To change a nozzle on a 96-channel pipetting head, the user should need to open only the underside, so one part clamps all 96 against their sealing rings in the cylinder block above it. The nozzles stand 12 x 8 at 9 mm pitch and have flanges of 6.8 x 1.5 mm and shanks of 5.45 mm; from the middle of the grid, the block offers M2.5 threads at x 0 and ±45, y ±27 and at x ±27, y 0, and 3 mm dowels at x ±45, y 0 that stand out 4.5 mm, while 4 mm rods slide through at x ±36, y ±18. A flat stripper plate comes to rest against the underside, 5 mm below the block, and pushes off up to 36 tips at a time at 9.3 N each, which pulls the nozzles down with 335 N. It is wiped with 70 % ethanol, and 150 are made a year.

The stripper rests 5 mm below the block, so the plate is 5 mm thick and nothing may stand out below it. The eight screw heads are sunk 2.7 mm, and the dowels end 0.5 mm inside.

Each nozzle hangs in a stepped hole. The flange lies in a seat of 7 mm, as deep as the flange is thick, so the plate closes on the block and the flange together. The 5.6 mm hole below leaves the shank 0.075 mm all round, which keeps the nozzles on their pitch. Neighbouring seats have 9 - 7 = 2 mm of metal between them.

On top of the rings' pressure, stripping adds about 335 / 8 = 42 N to each screw, and 9.3 N to the ledge under a flange.

The plate is milled from aluminium, 108 x 72 mm, and anodised. The 5.6 mm holes and the dowel holes are cut from one zero, since together they decide where the nozzles stand. The rods have 4.2 mm holes, 0.1 mm clear all round.

The model, in CadQuery:

```python
"""Nozzle plate."""

import cadquery as cq


def grid(xs, ys):
    return [(x, y) for y in ys for x in xs]


def row(count, pitch, middle=0):
    return [middle + (k - (count - 1) / 2) * pitch for k in range(count)]


CLEAR = {2.5: 2.9, 3: 3.4, 4: 4.5, 5: 5.5}
COUNTERBORE = {2.5: (4.8, 2.7), 3: (6, 3.5), 5: (9.5, 5.5)}
PRESS = 0.02
DOWEL_D = 3
PITCH = 9
CHANNELS = grid(row(12, PITCH), row(8, PITCH))
STACK = (108, 72)
STACK_T = 5
FLANGE_D = 6.8
FLANGE_T = 1.5
ROD_D = 4
CLAMPS = grid(row(3, 5 * PITCH), row(2, 6 * PITCH)) + grid(row(2, 6 * PITCH), [0])  # between the channels
RODS = grid(row(2, 8 * PITCH), row(2, 4 * PITCH))
DOWELS = grid(row(2, 10 * PITCH), [0])


plate = (
    cq.Workplane("XY")
    .box(*STACK, STACK_T, centered=(True, True, False))
    .faces(">Z")
    .workplane()
    .pushPoints(CHANNELS)
    .cboreHole(5.6, FLANGE_D + 0.2, FLANGE_T)
    .faces(">Z")
    .workplane()
    .pushPoints(RODS)
    .hole(ROD_D + 0.2)
    .faces(">Z")
    .workplane()
    .pushPoints(DOWELS)
    .hole(DOWEL_D + PRESS)
    .faces("<Z")
    .workplane()
    .pushPoints(CLAMPS)
    .cboreHole(CLEAR[2.5], *COUNTERBORE[2.5])
)

result = plate
```
